A shop robot's body has two 3 mm plastic covers, one above the other: the lower ends 687 mm above the floor, the upper starts at 692. Behind this seam we need a piece that stays with the lower cover, lines up the upper one, hides the inside and lets warm air out. At 690 mm the covers measure 495 x 517 mm inside, with corners of about R94. The sides lean in 7.6°, the ends 5.5° below the seam and 9° above it. The upper cover has vent mouths up to 705 mm: front and rear, 244 mm wide narrowing to 212, and on the aisle side, 300 wide. A sensor's hood covers the middle 70 mm of the front mouth, up to 700 mm. On the shelf side a mast up to 289 mm wide passes through the wall. Fingers must stay out. One per robot, 150 a year.

The piece has to follow two covers that lean differently, so it is a ring with a kink at 690 mm. I thermoform it in 3 mm black ABS. Every wall leans inward going up, so it comes off the tool freely, and black makes the open seam read as a shadow line.

It runs from 668 to 712 mm. The lower 19 mm are bonded inside the lower cover; the upper 20 mm stand inside the upper cover and guide it into place. A gap of 0.15 mm is left for the glue.

Behind each vent mouth I rout two rows of nine slots, 20 x 4 mm with 3 mm bars between them, at 692.5 to 696.5 and 699.5 to 703.5 mm. A row is 204 mm long, so it fits even the narrow top of the end mouths. Slots 11 mm high would keep most fingers out, though not a small child's, which can be under 6 mm thick; 4 mm stops that too. A bar 66 mm long would yield to a finger's push of about 20 N; at 20 mm it takes about 70 N. The 54 slots give 42 cm², less about 2.5 cm² behind the front sensor's hood. Three slots of 66 x 11 mm behind each mouth would give 64 cm², less about 5, so the temperature inside must be measured with these narrower slots at full load.

On the shelf side 300 mm of the ring is cut away for the mast.

The part in build123d (millimetres):

```python
"""Collar."""

import math
from build123d import *

WALL = 3  # covers and collar
BOND = 0.1  # the gap to the covers is 1.5 times this
BASE_W = 580
BAND_TOP = 310
BODY_HALF_W, BODY_HALF_L, BODY_R = 288, 298, 108  # the covers' outside at BAND_TOP
SIDE_TAPER, SIDE_BOW, CORNER_TAPER = 0.065, 0.00009, 0.03  # for each millimetre of height
LOWER_LEAN, HOOD_LEAN = 5.5, 9
SEAM_Z = 690
COLLAR_Z = (668, 712)
VENT_SLOT, VENT_PITCH, VENT_Z = (20, 4), (23, 7), 698  # two rows of nine in the collar behind each vent; 4 keeps a small child's finger out
MAST_HALF = 150
MAST_NOTCH_X = 188
sin, cos, tan = (lambda a, f=f: f(math.radians(a)) for f in (math.sin, math.cos, math.tan))
SIDES = (-1, 1)


def facing(origin, normal, x_dir=None):
    return Location(Plane(origin, x_dir, normal) if x_dir else Plane(origin, z_dir=normal))


def half_width(z):
    return BODY_HALF_W - SIDE_TAPER * (z - BAND_TOP) - SIDE_BOW * (z - BAND_TOP) ** 2


def side_lean(z):
    return math.degrees(math.atan(SIDE_TAPER + 2 * SIDE_BOW * (z - BAND_TOP)))


def half_length(z):
    return BODY_HALF_L - tan(LOWER_LEAN) * (min(z, SEAM_Z) - BAND_TOP) - tan(HOOD_LEAN) * max(z - SEAM_Z, 0)


def block(x, y, z, mode=Mode.ADD):
    """A box between two values on each axis."""
    with Locations(tuple(sum(span) / 2 for span in (x, y, z))):
        Box(*(abs(b - a) for a, b in (x, y, z)), mode=mode)


def outline(corners):
    """A face in XY from corners (x, y) or (x, y, radius)."""
    face = Face(Wire.make_polygon([c[:2] for c in corners]))
    for c in (c for c in corners if len(c) > 2):
        face = face.fillet_2d(c[2], [min(face.vertices(), key=lambda v: math.dist((v.X, v.Y), c[:2]))])
    return face


def rounded(width, length, r, x=0, y=0):
    return outline([(x + i * width / 2, y + j * length / 2, r) for i, j in ((-1, -1), (1, -1), (1, 1), (-1, 1))])


def prism(face, low, high, seat=Location(), mode=Mode.ADD):
    """Extrudes a face between two heights over the seat's plane."""
    extrude(face.moved(seat * Pos(0, 0, low)), amount=high - low, dir=Plane(seat).z_dir, mode=mode)


CUT = Mode.SUBTRACT


def collar_body(inset, low, high):
    """A solid that lies inset within the covers' outside, across the kink at the seam."""
    with BuildPart() as solid:
        for z in (low, SEAM_Z, high):
            with BuildSketch(Plane.XY.offset(z)):
                RectangleRounded(2 * (half_width(z) - inset / cos(side_lean(z))), 2 * (half_length(z) - inset / cos(LOWER_LEAN)), BODY_R - CORNER_TAPER * (z - BAND_TOP) - inset)
        loft(ruled=True)
    return solid.part


def vent_slots():
    """Seats of the collar's three fields of air slots, and the slots of a field."""
    seats = [facing((0, e * BODY_HALF_L, VENT_Z), (0, e, 0), (1, 0, 0)) for e in SIDES] + [facing((-BODY_HALF_W, 0, VENT_Z), (-1, 0, 0), (0, 1, 0))]
    return seats, [rounded(*VENT_SLOT, 1.5, k * VENT_PITCH[0], s * VENT_PITCH[1] / 2) for s in SIDES for k in range(-4, 5)]


low, high = COLLAR_Z
with BuildPart() as collar:
    add(collar_body(WALL + 1.5 * BOND, low, high))
    add(collar_body(2 * WALL + 1.5 * BOND, low - 2, high + 2), mode=CUT)
    block((MAST_NOTCH_X, BASE_W), (-MAST_HALF, MAST_HALF), (low - 2, high + 2), CUT)
    seats, field = vent_slots()
    for seat in seats:
        for slot in field:
            prism(slot, -60, 0, seat, CUT)

result = collar.part
```
